Probes on a food texture tester are changed often, and this adapter stands between them and a delicate load cell. From the cell's lower face, 12 mm in diameter, an M6 stud projects 8 mm down into the adapter, where it stays for good. Each probe has its own M6 stud, 8 mm long, and seats against the adapter's lower face. With the supplied ball probe, 69 mm long, touching the floor of a 90 mm jar, the cell must stay at least 15 mm above the rim, and the adapter itself has to enter the jar. It carries up to 260 N, pushing or pulling, and no probe-changing torque may pass through the cell. It is washed and may touch food. Make 200 each year.

The jar sets the length: 90 + 15 − 69 = 36 mm at least, so I make it 40 mm. It is turned from 316 stainless, which suits food and washing, and passivated.

The diameter is 12 mm, the same as the cell's face, so the adapter doesn't stick out past it and enters a jar easily. The joint isn't smooth, though: at the flats the cell's face overhangs by 1 mm on two sides, and the end chamfer leaves a 0.5 mm groove round the rest. Both must be wiped clean, but with the ball on the jar's floor they are still 69 + 40 − 90 = 19 mm above the rim. Both ends are tapped M6, 10 mm deep, so the 8 mm studs never bottom and the faces seat. About 14 mm of solid bar remains between the two drilled holes.

Two flats, 10 mm across and 6 mm long, sit at the upper end. A spanner there holds the adapter while a probe is loosened, so the torque goes into the spanner and not the cell. Placing them at the top also keeps these corners away from the food. The end edges are chamfered 0.5 mm.

The model, in CadQuery:

```python
"""Probe adapter. Held by its flats when a probe is changed, so that no torque passes through the cell."""

import cadquery as cq

LEAD_IN = 0.5
PITCH = {2: 0.4, 2.5: 0.45, 3: 0.5, 4: 0.7, 5: 0.8, 6: 1}
STUD_D = 6
STUD_TAP = 10
ADAPTER_D, ADAPTER_L = 12, 40
ADAPTER_FLATS, ADAPTER_FLAT_L = 10, 6  # close under the cell


def half_section(*points):
    """The section of a turned piece from (diameter, z) pairs."""
    return cq.Workplane("XZ").polyline([(d / 2, z) for d, z in points]).close()


def drill_depth(d, tap_depth):
    """How deep the tap drill's full diameter goes."""
    return tap_depth + 1.6 * PITCH[d]


def tapped(d, depth):
    """The room of a blind tapped hole that enters along -z."""
    core, drilled = d - PITCH[d], drill_depth(d, depth)
    return half_section(
        (0, 0), (d, 0), (d, -depth), (core, -depth), (core, -drilled), (0, -drilled - 0.3 * core)
    ).revolve(360, (0, 0, 0), (0, 1, 0))


stud_hole = tapped(STUD_D, STUD_TAP)

adapter = (
    cq.Workplane("XY")
    .circle(ADAPTER_D / 2)
    .extrude(ADAPTER_L)
    .edges("%CIRCLE")
    .chamfer(LEAD_IN)
    .cut(stud_hole.rotate((0, 0, 0), (1, 0, 0), 180))
    .cut(stud_hole.translate((0, 0, ADAPTER_L)))
    .faces(">Z")
    .workplane()
    .rarray(ADAPTER_FLATS + ADAPTER_D, 1, 2, 1)
    .rect(ADAPTER_D, ADAPTER_D)
    .cutBlind(-ADAPTER_FLAT_L)
)

result = adapter
```
